A positioning beacon stands on top of our underwater vehicle, sunk into its foam float. Your part joins the beacon to the post below it and holds the float down there.

Measure from the top of the post, on its axis. The post is 14 in diameter with an M6 thread 17 deep in its end. The float's well has its floor level with the post's top and is 73 wide there, opening upward. The beacon's flange is 72 across and 6 thick, with three 4.5 holes at 32 radius, 120° apart. Its underside must stand 22 above the post, so that its lead clears the float.

The beacon weighs 260 g. Allow for a 100 N sideways knock near its top, 85 above the flange's underside. It is always wet, in salt water. We build 100 a year.

It is a round spacer with one screw down and three screws up, so I turn it from acetal bar: no corrosion, little weight, and it holds a thread.

The outside is 72, matching the flange and spreading the clamp load on the foam. A floor of 10 takes one M6 screw into the post. Above it a 54 bore, 12 deep, hides the screw's head and gives a key room.

The wall left is 9 thick, and three M4 threads go down into it at 32 radius, 12 deep. A knock of 100 N gives 100 × 85 / 68 = 125 N in the worst screw. Over 10 mm of thread that is about 2 MPa of shear, so inserts are not needed. The lower edge has a 1 mm chamfer to enter the well.

The model, in CadQuery:

```python
"""Beacon foot."""

from math import cos, radians, sin
import cadquery as cq

PITCHES = {4: 0.7}
DUCT_SCREW_ANGLES = (90, 210, 330)
BEACON_FOOT_D = 72
BEACON_FOOT_H = 22
BEACON_SCREW_R = 32
FOOT_OUT = [(BEACON_FOOT_D - 2, 0), (BEACON_FOOT_D, 1), (BEACON_FOOT_D, BEACON_FOOT_H)]
FOOT_IN = [(6.6, 0), (6.6, 10), (54, 10), (54, BEACON_FOOT_H)]


def polar(r, angle, z=0):
    return (r * cos(radians(angle)), r * sin(radians(angle)), z)


def turned(outline):
    """Solid of revolution about Z from an outline of (diameter, z)."""
    return cq.Workplane("XZ").polyline([(d / 2, z) for d, z in outline]).close().revolve(360, (0, 0), (0, 1))


def tapped(size, length):
    """Cutter for a tapped hole down from the origin, with its drill point."""
    d = round(size - PITCHES[size] + 0.02, 1)
    depth = length + 2 * PITCHES[size]
    return turned([(0, 0), (size, 0), (size, -length), (d, -length), (d, -depth), (0, -depth - 0.3 * d)])


foot = turned(FOOT_OUT + FOOT_IN[::-1])
screw_hole = tapped(4, 12)
for a in DUCT_SCREW_ANGLES:
    foot = foot.cut(screw_hole.translate(polar(BEACON_SCREW_R, a, BEACON_FOOT_H)))

result = foot
```
